Two levers hinged like a clothes peg clamp a glass filter. This piece pushes their tails apart.

- It sits round a 9 mm sleeve on the hinge axis, in a space 30.5 mm long. Nothing may reach more than 8.5 mm from the axis on the side facing the glass.
- With the clamp on the glass, the tails' inner faces lie parallel, 12.5 mm either side of the axis. The torque there must be 1,200 to 1,500 N·mm.
- The hand turns the levers 20° further, tails together. The torque may not exceed 2,400 N·mm.
- Off the glass, the tails spread 28.8° from parallel and must still be pushed apart.
- It is released 10,000 times, wetted, and sterilised at up to 180 °C.

Yearly need: 2,000.

The torque may rise only moderately over the 20° of squeezing, and must not run out 28.8° the other way. That calls for many turns and a generous preload. A coil of stainless 301 wire does this and stands steam.

The wire is 2.8 mm, wound 9.4 turns at 12.5 mm mean diameter. That gives 27 N·mm per degree. Wound by 52° on the glass it delivers about 1,390 N·mm, 1,920 with the tails together and 620 with the clamp empty. Nominal bending stress peaks at 32 × 1,920 / (π × 2.8³) = 890 MPa; the 10,000 releases are still to be tested.

The 9.7 mm bore leaves room on the sleeve as the coil winds tighter. Outside it reaches 7.65 mm from the axis. The 2.9 mm pitch keeps 0.1 mm between turns, and the coil is 30.1 mm long.

Two straight 17 mm legs reach the tails 13.8 mm behind the axis. They are shown as on the glass, and stand 52° wider when free.

CAD program (CadQuery, mm):

```python
"""Spring."""

from math import asin, atan, degrees, hypot
import cadquery as cq

SHEET = 1.5
PIVOT_H = 14
WIRE, COIL_D, COIL_PITCH, COILS, LEG = 2.8, 12.5, 2.9, 9, 17  # torsion spring of 27 N mm a degree, at 890 MPa when the tails meet
LEG_ANGLE = degrees(asin((PIVOT_H - SHEET) / hypot(LEG, (COIL_D + WIRE) / 2)) - atan((COIL_D + WIRE) / 2 / LEG))
WOUND = 360 * COILS + 180 - 2 * LEG_ANGLE
COIL_L = COIL_PITCH * WOUND / 360

coil = cq.Wire.makeHelix(COIL_PITCH, COIL_L, COIL_D / 2)
spring = (
    cq.Workplane("XZ")
    .center(COIL_D / 2, 0)
    .circle(WIRE / 2)
    .sweep(cq.Workplane(obj=coil), isFrenet=True)
)
for end in spring.faces("%PLANE").vals():
    leg = cq.Solid.extrudeLinear(end, end.normalAt() * LEG)
    spring = spring.union(cq.Workplane(obj=leg))

result = spring
```
